- Toothed-belt pulley for the wrist and roll drives of a robot arm. The same piece serves on motors and on driven shafts.
- Shaft: 14 across, with a 5 x 5 key. At the shortest key only 5 mm of straight flank bears.
- Belt: 5 mm pitch, round teeth, 9 wide. Twenty teeth are needed for the ratios.
- The belt must be kept on from both sides. A bought steel flange, 35.5 outside, 24 bore and 0.9 thick, is available for one side.
- Room along the shaft: 14 mm.
- Torque 1.3 N·m steady, 3.8 peak, both ways, up to 5500 rpm.
- It must not creep along the shaft, and nothing may touch the belt's teeth.
- 3000 a year, five to a robot.

Twenty teeth at 5 mm pitch give a toothed face 30.7 across. The pulley starts and stops with the motor, so it is aluminium: 6061-T6 bar, turned and grooved. At peak the key pushes with 3.8 / 0.007 = 540 N. On 5 mm of flank, 2 high, that is 54 MPa, which the alloy bears easily.

One rim, 1.5 thick and 35.5 across, is turned on. The other side stays open for the groove cutter. There a step 24 across takes the bought flange, and the step's edge is staked over it. The belt has 10 mm between the rims for its 9. The whole pulley is 13 long.

An M4 set screw opposite the keyway stops creep. It enters through the floor of a tooth groove and ends about 2 mm below it, clear of the belt. The keyway lies under a groove as well, with 3.7 mm of metal between them.

CAD program (CadQuery, mm):

```python
"""Small pulley. The edge of its step is staked over the second rim."""

import math
import cadquery as cq

LEAD_IN = 0.5
SHAFT, KEY = 14, 5  # the motor of 60 frame, whose shaft and key the pulley fits
KEYWAY_TOP = SHAFT / 2 + 0.4 * KEY + 0.4  # from the axis to the roof of a hub's keyway, DIN 6885

BELT_PITCH = 5
PITCH_LINE = 0.57
GROOVE_D = 3.3
GROOVE_DEPTH = 2.2
SMALL_TEETH = 20
PULLEY_WIDTH = 13
PULLEY_RIM = 1.5
RIM_RISE = 2.4
LOOSE_RIM, STAKE = (24, 0.9), (0.5, 0.3)  # a small pulley's second rim: its seat and thickness; the bead that is staked over it
SET_SCREW = 4

pulley_r = SMALL_TEETH * BELT_PITCH / (2 * math.pi) - PITCH_LINE
groove_centre = pulley_r - GROOVE_DEPTH + GROOVE_D / 2
bore_r = SHAFT / 2

RIM_SEAT_R, RIM_SEAT_Z = LOOSE_RIM[0] / 2, PULLEY_WIDTH - PULLEY_RIM
(spread, high), low = STAKE, RIM_SEAT_Z + LOOSE_RIM[1]

# The rim that is turned on, the toothed face, and the corners of the other end
profile = [
    (bore_r, LEAD_IN),
    (bore_r + LEAD_IN, 0),
    (pulley_r + RIM_RISE, 0),
    (pulley_r + RIM_RISE, PULLEY_RIM),
    (pulley_r, PULLEY_RIM),
    (pulley_r, RIM_SEAT_Z),
    (RIM_SEAT_R, RIM_SEAT_Z),
    (RIM_SEAT_R, low),
    (RIM_SEAT_R + spread, low),
    (RIM_SEAT_R + spread, low + high),
    (RIM_SEAT_R - spread, low + high),
    (RIM_SEAT_R - spread, PULLEY_WIDTH),
    (bore_r + LEAD_IN, PULLEY_WIDTH),
    (bore_r, PULLEY_WIDTH - LEAD_IN),
]
body = cq.Workplane("XZ").polyline(profile).close().revolve(360, (0, 0, 0), (0, 1, 0))

# Round grooves for a belt of 5 mm pitch
grooves = (
    cq.Workplane("XY", origin=(0, 0, PULLEY_RIM))
    .polarArray(groove_centre + 2, 0, 360, SMALL_TEETH)
    .slot2D(4 + GROOVE_D, GROOVE_D)
    .extrude(PULLEY_WIDTH)
)

# The set screw's hole, from the bore out through the wall on -x
set_screw_hole = (
    cq.Workplane("YZ", origin=(0, 0, PULLEY_WIDTH / 2))
    .circle(SET_SCREW / 2)
    .extrude(-(pulley_r + RIM_RISE))
)

# A hub's keyway, DIN 6885, on +x
keyway = cq.Workplane("XY").box(KEYWAY_TOP, KEY, PULLEY_WIDTH, centered=(False, True, False))

result = body.cut(grooves).cut(set_screw_hole).cut(keyway)
```
